Job: hold the rim that carries the plastic covers of a rotating radiotherapy arm.

The arm's steel side plate has its outer face at x = 265 from the centreline. The rim is a flat ring 6 mm thick with its underside at z = 770 and its inner edge at x = 415. An M8 x 20 screw comes down through it at x = 435. The part you design reaches from the side plate to under that screw. The covers' skin starts near x = 520.

Count on 500 N at the screw, from cover weight and a fitter leaning on it. As the arm turns all the way round, that force can come from any side. Sixty pieces are needed each year.

This is a short cantilever, and a piece of flat bar is enough. I saw 30 x 15 mm S235 to 185 mm, so it runs from the side plate at x = 265 to x = 450, and weld it on. Its upper face lies at z = 770, flush under the rim.

The screw sits 170 mm from the weld. With 500 N up or down, the root sees 500 x 170 / (30 x 15² / 6) = 76 MPa. Sideways the bar is twice as stiff in section modulus, at 38 MPa. Both are well under the steel's 235.

The one M8 hole is tapped right through the 15 mm, which gives the screw its full thread and lets chips fall out. It sits 15 mm from the tip, so the rim rests on bar on both sides of it.

The part in build123d (millimetres):

```python
"""Outrigger."""

import math
from functools import cache
from typing import NamedTuple
from build123d import *

SEAM = 6
CHIN_Z = 770
CHEEK_X = 245
CHEEK_T = 20
OUTRIGGERS = (430, 900, 1420)
RIM_BRACKETS = (-20, -65, -115, -160)
RIM_INNER = 415
PITCH = {3: 0.5, 4: 0.7, 5: 0.8, 6: 1, 8: 1.25, 10: 1.5, 12: 1.75, 16: 2, 20: 2.5}
TAP_DRILL = {3: 2.5, 4: 3.3, 5: 4.2, 6: 5, 8: 6.8, 10: 8.5, 12: 10.2, 16: 14, 20: 17.5}
CAP = "ISO4762"
DRILL_POINT = 118


def rounded(corners, inset=0.0):
    """A face through anticlockwise corners (u, v) or (u, v, radius), with every side moved in by inset."""
    points, ends, edges = [Vector(*c[:2]) for c in corners], [], []
    for k, corner in enumerate(corners):
        before, after = (points[k] - points[k - 1]).normalized(), (points[(k + 1) % len(points)] - points[k]).normalized()
        turn = math.atan2(before.cross(after).Z, before.dot(after))
        inward = Vector(0, 0, 1).cross(before + after).normalized()
        tip = points[k] + inward * inset / math.cos(turn / 2)
        radius = corner[2] - math.copysign(inset, turn) if len(corner) > 2 else 0
        lead = radius * abs(math.tan(turn / 2))
        ends.append((tip - before * lead, tip + inward * math.copysign(radius / math.cos(turn / 2) - radius, turn), tip + after * lead))
    for k, (start, middle, end) in enumerate(ends):
        edges.append(Edge.make_line(ends[k - 1][2], start))
        if (end - start).length > 1e-6:
            edges.append(Edge.make_three_point_arc(start, middle, end))
    return Face(Wire(edges))


def level(z):
    return Plane.XY.offset(z)


def block(xs, ys, zs, mode=Mode.ADD):
    add(Solid.make_box(xs[1] - xs[0], ys[1] - ys[0], zs[1] - zs[0], Plane((xs[0], ys[0], zs[0]))), mode=mode)


def about(half, middle=0):
    return middle - half, middle + half


def polar(r, angle):
    return r * math.cos(math.radians(angle)), r * math.sin(math.radians(angle))


def grid(us, vs):
    return [(u, v) for u in us for v in vs]


class Bolts(NamedTuple):
    """A set of screws. Each seat lies on the tapped piece's face, with z toward the head; grip is what they clamp."""
    kind: str
    thread: int
    length: int
    grip: float
    seats: list

    def at(self, *places):
        return self._replace(seats=[place * seat for place in places for seat in self.seats])


def seats(plane, points, flip=False):
    return [plane.location * Pos(*point) * Rot(180 * flip, 0, 0) for point in points]


def holes(places, profile):
    """A revolved hole at each place."""
    with Locations(*places):
        add(Solid.revolve(Plane.XZ * rounded(profile), 360, Axis.Z), mode=Mode.SUBTRACT)


def thread_depth(bolts):
    return bolts.length - bolts.grip + 2 * PITCH[bolts.thread]


def tap_for(bolts, through=0):
    """Tapped holes: through a wall of that thickness, or blind with three pitches of drilled hole below."""
    r, core, depth = bolts.thread / 2, TAP_DRILL[bolts.thread] / 2, thread_depth(bolts)
    floor = depth + 3 * PITCH[bolts.thread]
    blind = [(0, -floor - core / math.tan(math.radians(DRILL_POINT / 2))), (core, -floor), (core, -depth), (r, -depth)]
    holes(bolts.seats, [*([(0, -through), (r, -through)] if through else blind), (r, 0), (0, 0)])


CHEEK_OUT = CHEEK_X + CHEEK_T
RIM_SCREWS = Bolts(CAP, 8, 20, SEAM, seats(level(CHIN_Z), grid(about(RIM_INNER + 20), OUTRIGGERS) + [polar(RIM_INNER + 20, angle) for angle in RIM_BRACKETS]))


@cache
def make_outrigger():
    with BuildPart() as piece:
        block((CHEEK_OUT, RIM_INNER + 35), about(15), (CHIN_Z - 15, CHIN_Z))
        tap_for(RIM_SCREWS.at(Pos(0, -OUTRIGGERS[0])), 15)
    return piece.part


result = make_outrigger()
```
